- The back of a humanoid's left hand. Finger cords cross an opening in the palm plate, and this part shields them.
- Measure down from the wrist ball. The palm plate is flat at the back, with edges rounded by 4 mm. It is 61 mm wide at 56 mm and 59 mm wide at 80 mm.
- The opening lies between 51 and 81 mm.
- A round wrist flange ends at 38 mm, and the knuckles begin at 92 mm. Both must stay clear.
- Screw holes for 2.2 mm screws: one on the centre line at 46 mm, one at 86 mm, 10.5 mm toward the little finger.
- The cords should be visible for inspection.
- Knocks against tables are likely; there is no other load.
- Yearly need: one.

The space between wrist flange and knuckles sets the length. The cover runs from 39.5 to 90.5 mm, which leaves 1.5 mm at each end. Its width follows the palm, up to 60 mm, and it bulges about 17 mm like the back of a hand, so the cords have room beneath.

I print it in clear resin, so a frayed cord shows without unscrewing anything. The wall is 1.8 mm, closed at both ends and open toward the palm, where the resin drains.

A screw through the top of the dome would press the shell in. Instead, a 7.5 mm column reaches down to the palm at each screw. The head sits deep inside it, 2.6 mm above the plate, so the clamping force passes straight into the palm and a knock on the dome is carried there too.

CAD program (CadQuery, mm):

```python
"""Left hand cover."""

import math
import cadquery as cq

PALM_T = 12
COVER_T = 1.8
HAND_BACK = [(-94, -8, 14, -27, 27, 2.6, 0), (-80, -10, 21, -30, 30, 2.6, 0), (-58, -10, 23, -29, 29, 2.6, 0), (-39, -8, 19, -20, 20, 2.4, 0)]
ST22_FREE = 2.5
PAD_T = 2.6
COVER_SCREWS = [(0, -46), (10.5, -86)]


def rim_point(row, t):
    z, x0, x1, y0, y1, power, mid = row
    c, s = math.cos(t), math.sin(t)
    high = y1 - mid if s > 0 else y0 - mid
    return cq.Vector((x0 + x1) / 2 + (x1 - x0) / 2 * math.copysign(abs(c) ** (2 / power), c), mid + high * (abs(s) ** (2 / power) if abs(s) > 1e-9 else 0), z)


def section(row):
    """The outline of one row, as two splines that meet on its widest line."""
    edges = []
    for half in (1, -1):
        fine = [rim_point(row, half * k * math.pi / 120) for k in range(121)]
        run = [0]
        for a, b in zip(fine, fine[1:]):
            run.append(run[-1] + (b - a).Length)
        points = [fine[0]]
        for k in range(1, 12):
            s = run[-1] * k / 12
            i = max(j for j in range(120) if run[j] <= s)
            points.append(fine[i] + (fine[i + 1] - fine[i]) * ((s - run[i]) / (run[i + 1] - run[i])))
        points.append(fine[-1])
        tangents = [cq.Vector(0, way * half * run[-1] / 12, 0) for way in (1, -1)]
        edges.append(cq.Edge.makeSpline(points, tangents=tangents, parameters=list(range(13)), scale=False))
    return cq.Wire.assembleEdges(edges)


def even(rows):
    """Rows at even steps, on curves that pass through the given ones and never overshoot them."""
    steps = [math.hypot(b[0] - a[0], max(abs(v - u) for u, v in zip(a[1:5], b[1:5]))) for a, b in zip(rows, rows[1:])]
    rates = [[(v - u) / h for u, v in zip(a, b)] for a, b, h in zip(rows, rows[1:], steps)]
    slopes = [rates[0], *([2 * p * q / (p + q) if p * q > 0 else 0 for p, q in zip(a, b)] for a, b in zip(rates, rates[1:])), rates[-1]]
    out, count = [], min(max(round(sum(steps) / 11), 12), 26)
    for i in range(count):
        s, k = i * sum(steps) / (count - 1), 0
        while k < len(steps) - 1 and s > steps[k]:
            s, k = s - steps[k], k + 1
        t, h = s / steps[k], steps[k]
        out.append(tuple((1 + 2 * t) * (1 - t) ** 2 * a + t * (1 - t) ** 2 * h * p + t * t * (3 - 2 * t) * b + t * t * (t - 1) * h * q
                         for a, b, p, q in zip(rows[k], rows[k + 1], slopes[k], slopes[k + 1])))
    return out


def grown(rows, by):
    """The rows moved out (or in) along the skin's normal."""
    out = []
    for k, row in enumerate(rows):
        below, above = rows[max(k - 1, 0)], rows[min(k + 1, len(rows) - 1)]
        leans = [math.atan2((above[i] - below[i]) * (-1) ** i, above[0] - below[0]) for i in range(1, 5)]
        rise = -by * sum(map(math.sin, leans)) / 4
        new = (row[0] + rise, *(row[i] + (-1) ** i * (by + rise * math.sin(a)) / math.cos(a) for i, a in zip(range(1, 5), leans)), *row[5:])
        if min(new[2] - new[1], 2 * (new[4] - new[6]), 2 * (new[6] - new[3])) > 4 and (not out or new[0] > out[-1][0] + 0.5):
            out.append(new)
    return out


def skin(rows, grow=0):
    """The smooth solid through the rows, or one parallel to it."""
    dense = grown(even(rows), grow) if grow else even(rows)
    return cq.Workplane(obj=cq.Solid.makeLoft([section(row) for row in dense]))


def pegs(d, z0, z1):
    """A peg at each screw, between two heights above the palm."""
    return (
        cq.Workplane("YZ", origin=(PALM_T / 2 + z0, 0, 0))
        .pushPoints(COVER_SCREWS)
        .circle(d / 2)
        .extrude(z1 - z0)
    )


def make_left_hand_cover():
    outside = cq.Workplane(origin=(PALM_T / 2, -40, -90.5)).box(40 - PALM_T / 2, 80, 51, centered=False)
    inside = cq.Workplane(origin=(0, -40, -88.7)).box(40, 80, 47.4, centered=False)
    return (
        skin(HAND_BACK).intersect(outside)
        .cut(skin(HAND_BACK, -COVER_T).intersect(inside))
        .union(pegs(7.5, 0, 30).intersect(skin(HAND_BACK, -COVER_T / 2)))
        .cut(pegs(ST22_FREE, -1, 4))
        .cut(pegs(4.8, PAD_T, 30))
    )


result = make_left_hand_cover()
```
